This is the foot of a portable camera turntable. It stands on a tripod head and holds the pan drive. Heights are from the tripod's face, positions from the pan axis.

- Tripod: four M8 bolts on a 158 mm square; 5 mm dowels at (83, -67) and (-83, 67).
- Pan drive, lowered in from above: flange 160.85 x 10 mm, underside at 31 mm; body below it 132 mm diameter; eight M4 on 151 mm, the first at 22.5° from the x axis; one 4 mm dowel on the same circle, at 225°.
- Lid on top, its underside level with the flange's top: eight M3 at (±84, ±35) and (±35, ±84). A lock block on it takes two M3 at (76.4, -59.4) and (59.4, -76.4).
- Bottom cover: 169.85 mm diameter, 7 mm thick, top at 1 mm, six M3 on 162 mm. Its lower 6 mm sink into a recess in the tripod head.
- Socket box on one side: M3 on 81 x 28 mm, centred at 21 mm. Its cables need a way in and room round the drive.
- Two opposite handles: M5 at 82 mm pitch, 24 mm up.
- Load 375 N down, 8 N m about the axis. Outdoors, sealed. 50 a year.

The base is mostly seats at different depths, reached from above and below, so it is milled from 6061 plate on both sides; the socket and handle faces follow. It is then painted.

The drive's flange drops into a 161 mm bore, 10 mm deep, and rests on a ledge 11 mm thick. That takes M4 threads 7.5 mm deep without breaking through. Under the ledge the bore widens from 140 to 150 mm, which makes the ring-shaped cable room. A passage 68 mm wide and 11 mm high joins it to the socket box.

The body is 180 mm across flats, which gives handles and box flat seats, and 206 mm over its rounded corners, which brings metal under the lock block's screws. At the foot the outline fills out to a 180 mm square, 12 mm thick, so the M8 bolts stand outside the body and their heads stay free. An O-ring groove in the top face, outside the flange's bore, seals the lid.

The part in CadQuery (millimetres):

```python
"""Base. z = 0 is the bottom cover's underside, 6 below the tripod's face."""

import math
import cadquery as cq

PITCH = {2: 0.4, 2.5: 0.45, 3: 0.5, 4: 0.7, 5: 0.8, 8: 1}  # M8 is fine, and not tapped in this part
EDGE, LEAD = 0.3, 0.5  # broken edge, lead-in
CORD, GROOVE_W, GROOVE_DEEP = 1.5, 2, 1.15  # O-rings
DOWEL_LOOSE = 4.03
BASE_FLATS, BASE_D, BASE_LOW, BASE_TOP = 180, 206, 6, 47
LUG_TOP, LUG_R, LUG_PITCH, LUG_HOLE = 18, 10, 158, 9  # M8 bolts into a tripod head
LUG_DOWELS, LUG_DOWEL_D = [(83, -67), (-83, 67)], 5
CELLAR_D, CELLAR_TOP = 150, 26  # cable room round the drive
SPIGOT_D = 170
SPIGOT_T = 7
SPIGOT_PCD = 162
SEAM = 0.5
PLATE_ORING = 165
PLATE_SCREWS = [p for a in (-84, 84) for b in (-35, 35) for p in ((a, b), (b, a))]
PASSAGE_W, PASSAGE_LOW, PASSAGE_TOP, PASSAGE_DEEP, RELIEF_TOP, RELIEF_DEEP, PASSAGE_R = 68, 15, 26, 25, 36, 8, 4.5
HANDLE_PITCH = 82
HANDLE_Z = 30
HOUSING_D = 140
FLANGE_D = 161
FLANGE_T = 10
FLANGE_PCD = 151
FLANGE_DOWEL_ANGLE, FLANGE_DOWEL_OUT = 45, 5
LOCK_ANGLE = -45
LOCK_PITCH = 24
LOCK_SCREW_R = 96
BASE_BOX = (88, 35, 3.5, 27, 27)


def polar(r, angle):
    return r * math.cos(math.radians(angle)), r * math.sin(math.radians(angle))


def circle_of(pcd, count, start=0):
    return [polar(pcd / 2, start + k * 360 / count) for k in range(count)]


def corners_of(width, height, inset):
    return [(sx * (width / 2 - inset), sy * (height / 2 - inset)) for sx, sy in ((-1, -1), (1, -1), (1, 1), (-1, 1))]


def on_face(z, down=False):
    """The plane of a face at height z that looks up, or down."""
    return cq.Plane((0, 0, z), (1, 0, 0), (0, 0, -1 if down else 1))


def radial(r, angle, z):
    """A plane on a round wall: its z points outward, its y up."""
    return cq.Plane((*polar(r, angle), z), (*polar(1, angle + 90), 0), (*polar(1, angle), 0))


BASE_PANEL = radial(BASE_FLATS / 2, -90, BASE_BOX[4])
HANDLE_SEATS = [radial(BASE_FLATS / 2, angle, HANDLE_Z) for angle in (0, 180)]
FLANGE_SCREWS = circle_of(FLANGE_PCD, 8, 22.5)
SPIGOT_SCREWS = circle_of(SPIGOT_PCD, 6)
BASE_DOWEL = polar(FLANGE_PCD / 2, FLANGE_DOWEL_ANGLE + 180)
LUG_BOLTS = corners_of(LUG_PITCH, LUG_PITCH, 0)
LOCK_X, LOCK_Y = polar(LOCK_SCREW_R, LOCK_ANGLE)
LOCK_SCREWS = [(LOCK_X + dx, LOCK_Y + dy) for dx, dy in (polar(s * LOCK_PITCH / 2, LOCK_ANGLE + 90) for s in (-1, 1))]
HANDLE_SCREWS = [(s * HANDLE_PITCH / 2, 0) for s in (-1, 1)]
TAP_FLANGE = (4, 7.5)
TAP_PLATE = (3, 7)
TAP_SPIGOT = (3, 6)
TAP_LOCK = (3, 8.5)
TAP_BOX = (3, 7)
TAP_HANDLE = (5, 10.5)
FLANGE_DOWEL_DEEP = FLANGE_DOWEL_OUT + 2


def drilled(body, plane, points, d, depth):
    return body.cut(cq.Workplane(plane).pushPoints(points).circle(d / 2).extrude(-depth))


def tapped(body, plane, points, d, depth):
    """Threaded holes; the tap drill goes two pitches deeper."""
    body = drilled(body, plane, points, d, depth)
    return drilled(body, plane, points, d - PITCH[d], depth + 2 * PITCH[d])


def base_window(top, deep):
    return (
        cq.Workplane(BASE_PANEL)
        .center(0, (top + PASSAGE_LOW) / 2 - BASE_BOX[4])
        .rect(PASSAGE_W, top - PASSAGE_LOW)
        .extrude(-deep)
        .edges("|Y")
        .fillet(PASSAGE_R)
    )


lugs = (
    cq.Workplane(on_face(BASE_LOW))
    .rect(BASE_FLATS, BASE_FLATS)
    .extrude(LUG_TOP - BASE_LOW)
    .edges("|Z")
    .fillet(LUG_R)
)

# spigot, cellar, housing and the seat of the pan drive, from the bottom up
bore = (
    cq.Workplane("XZ")
    .polyline([
        (0, BASE_LOW),
        (SPIGOT_D / 2 + EDGE, BASE_LOW),
        (SPIGOT_D / 2, BASE_LOW + EDGE),
        (SPIGOT_D / 2, SPIGOT_T),
        (CELLAR_D / 2, SPIGOT_T),
        (CELLAR_D / 2, CELLAR_TOP),
        (HOUSING_D / 2, CELLAR_TOP),
        (HOUSING_D / 2, BASE_TOP - FLANGE_T),
        (FLANGE_D / 2, BASE_TOP - FLANGE_T),
        (FLANGE_D / 2, BASE_TOP - LEAD),
        (FLANGE_D / 2 + LEAD, BASE_TOP),
        (0, BASE_TOP),
    ])
    .close()
    .revolve(360, (0, 0), (0, 1))
)

# the groove of a face O-ring
ring_groove = (
    cq.Workplane(on_face(BASE_TOP))
    .circle((PLATE_ORING + CORD + GROOVE_W) / 2)
    .circle((PLATE_ORING + CORD - GROOVE_W) / 2)
    .extrude(-GROOVE_DEEP)
)

base = (
    cq.Workplane(on_face(BASE_LOW))
    .circle(BASE_D / 2)
    .extrude(BASE_TOP - BASE_LOW)
    .intersect(cq.Workplane("XY").rect(BASE_FLATS, BASE_FLATS).extrude(BASE_TOP + 1))
    .faces(">Z")
    .edges()
    .chamfer(SEAM)
    .union(lugs)
    .cut(bore)
    .cut(ring_groove)
    .cut(base_window(RELIEF_TOP, RELIEF_DEEP))
    .cut(base_window(PASSAGE_TOP, PASSAGE_DEEP))
)
base = drilled(base, on_face(LUG_TOP), LUG_BOLTS, LUG_HOLE, LUG_TOP)
base = drilled(base, on_face(LUG_TOP), LUG_DOWELS, LUG_DOWEL_D, LUG_TOP)
base = tapped(base, on_face(BASE_TOP - FLANGE_T), FLANGE_SCREWS, *TAP_FLANGE)
base = drilled(base, on_face(BASE_TOP - FLANGE_T), [BASE_DOWEL], DOWEL_LOOSE, FLANGE_DOWEL_DEEP)
base = tapped(base, on_face(BASE_TOP), PLATE_SCREWS, *TAP_PLATE)
base = tapped(base, on_face(BASE_TOP), LOCK_SCREWS, *TAP_LOCK)
base = tapped(base, on_face(SPIGOT_T, down=True), SPIGOT_SCREWS, *TAP_SPIGOT)
base = tapped(base, BASE_PANEL, corners_of(*BASE_BOX[:3]), *TAP_BOX)
for seat in HANDLE_SEATS:
    base = tapped(base, seat, HANDLE_SCREWS, *TAP_HANDLE)

result = base
```
